The main circuit board of a robotic mower stands upright in a sealed tub and needs a carrier that drops in without tools. Measured from the board's centre and rear face, the board is 168 × 64 mm, with eight 3.2 mm holes at ±27 and ±79 mm across and at 27 mm below and 10 mm above centre; the carrier takes 2.9 mm screws. The tub has two vertical slots, centred 6.2 mm behind the board, which start 89 mm out from the centre; they are 2.7 mm wide at the floor and widen to 3.4 mm at their top, 3 mm below centre. The walls are at 96.2 mm. Its floor lies 35 mm below centre and its cover 35.2 mm above, but only from 64 mm out; between, the cover is higher. Plugs are pushed on 23 mm above centre with up to 50 N, the space behind is 15 mm deep near the floor and at least 25 mm from 21 mm below centre upward, and the board handles 100 W. Production is 20,000 a year.

The tub's slots and cover can do all the fastening. A 2.5 mm plate with an ear at each side slides into the slots with 0.2 mm of play at the floor and 0.9 mm at their top, so the plug row can lean 0.9 mm either way. It stands on the floor and ends 0.2 mm under the cover, which keeps it down. Above the slots the plate narrows to the board's width.

Because the board carries the motors' current, I use flame-retardant ABS V0, injection moulded.

Eight posts of 6.4 mm hold the board 5 mm off the plate, which leaves room for solder joints. They run on behind the plate, so their 2.3 mm screw holes can be 9.2 mm deep.

Pushing a plug bends the plate backward. Three ribs, 7 mm deep and 1.8 mm thick, run across its back. Two of them lie at 10 and 31 mm above centre, either side of the plug row, and the third lies behind the lower screws. They end 14.5 mm behind the board.

The model, in build123d:

```python
"""Board holder. In the main board's own axes; its ears slide into the chassis, and the cover holds it down."""

from math import cos, radians, tan
from build123d import *

STOUT = 4.0
THIN = 2.5
DRAFT = 1.0
LEAST_DRAFT = 0.6
LEAD = 0.6
SMALL_PILOT = 2.3
SMALL_BOSS = 6.4
DECK_Z = 100
COVER_Z = 178
COVER_WALL = 3.8
MAIN_X, MAIN_Z, MAIN = 56, 139, (168, 64)
MAIN_HOLES = [(u, v) for u in (-79, -27, 27, 79) for v in (-27, 10)]
HOLDER_X, HOLDER_Y = 61, 96


def slope(height, angle=DRAFT):
    return abs(height) * tan(radians(angle))


def oblong(x0, x1, y0, y1, r=0):
    return [(x0, y0, r), (x1, y0, r), (x1, y1, r), (x0, y1, r)]


def outline(corners, z=0, grow=0, plane=Plane.XY):
    """A sketch through corners (x, y, radius), z above its plane and grown all round by grow."""
    points = [Vector(c[0], c[1], z) for c in corners]
    hand = 1 if sum(a.cross(b).Z for a, b in zip(points, points[1:] + points[:1])) > 0 else -1
    bends = []
    for k, corner in enumerate(corners):
        into, out = (points[k] - points[k - 1]).normalized(), (points[(k + 1) % len(points)] - points[k]).normalized()
        tip = points[k] + (into + out).cross(Vector(0, 0, hand)) * (grow / (1 + into.dot(out)))
        if len(corner) < 3 or not corner[2]:
            bends.append([tip])
            continue
        r = max(corner[2] + (grow if into.cross(out).Z * hand > 0 else -grow), 0.4)
        half = radians(into.get_angle(out)) / 2
        bends.append([tip - into * r * tan(half), tip + (out - into).normalized() * (r / cos(half) - r), tip + out * r * tan(half)])
    edges = []
    for bend, after in zip(bends, bends[1:] + bends[:1]):
        if len(bend) > 1:
            edges.append(Edge.make_three_point_arc(*bend))
        edges.append(Edge.make_line(bend[-1], after[0]))
    return Face(Wire(edges)).transform_shape(plane.reverse_transform)


def walls(corners, z0, z1, grow=0, draft=DRAFT, plane=Plane.XY):
    """The two sketches of a drafted prism: at its size at z0, and narrowing toward z1."""
    return [outline(corners, z0, grow, plane), outline(corners, z1, grow - slope(z1 - z0, draft), plane)]


def section(*points):
    """Half a section through the z axis, from (radius, z) or (radius, z, corner radius)."""
    return outline(points, plane=Plane.XZ)


class Peg(BasePartObject):
    """A round boss or core pin along z: d across at z0, narrowing toward z1."""

    def __init__(self, d, z0, z1, draft=LEAST_DRAFT, mode=Mode.ADD):
        base = Plane((0, 0, z0), x_dir=(1, 0, 0), z_dir=(0, 0, z1 - z0))
        height = abs(z1 - z0)
        solid = Solid.make_cone(d / 2, d / 2 - slope(height, draft), height, base) if draft else Solid.make_cylinder(d / 2, height, base)
        super().__init__(solid, mode=mode)


class Bore(BasePartObject):
    """A cored hole along z from its mouth at z0 to z1, with a lead-in."""

    def __init__(self, d, z0, z1, draft=LEAST_DRAFT, lead=LEAD, mode=Mode.SUBTRACT):
        way, r = (1 if z1 > z0 else -1), d / 2
        cut = section((0, z0), (r + lead, z0), (r, z0 + way * lead), (r - slope(z1 - z0, draft), z1), (0, z1))
        super().__init__(Solid.revolve(cut, 360, Axis.Z), mode=mode)


class Web(BasePartObject):
    """A drafted rib or pad on the plan x0..x1, y0..y1 at z0, narrowing toward z1."""

    def __init__(self, x0, x1, y0, y1, z0, z1, r=0, draft=LEAST_DRAFT, mode=Mode.ADD):
        ends = walls(oblong(x0, x1, y0, y1, r), z0, z1, draft=draft)
        super().__init__(Solid.make_loft([f.outer_wire() for f in ends], ruled=True), mode=mode)


back, foot, head = MAIN_X - HOLDER_X, DECK_Z + STOUT - MAIN_Z, COVER_Z - COVER_WALL - MAIN_Z - 0.2
with BuildPart() as holder:
    half = [(HOLDER_Y, foot, 2), (HOLDER_Y, 4, 2), (MAIN[0] / 2, 4, 2), (MAIN[0] / 2, head, 2)]
    loft(walls([*half, *((-u, v, r) for u, v, r in reversed(half))], back - THIN, back), ruled=True)
    for v in (-27, 10, 31):
        Web(MAIN_HOLES[0][0], -MAIN_HOLES[0][0], v - 0.9, v + 0.9, back - THIN + 0.5, back - THIN - 7)
    with Locations(*MAIN_HOLES):
        Peg(SMALL_BOSS, back - 1, 0)
        Peg(SMALL_BOSS, back - 1, -11)
        Bore(SMALL_PILOT, 0, -9.2, lead=0.3)

result = holder.part
```
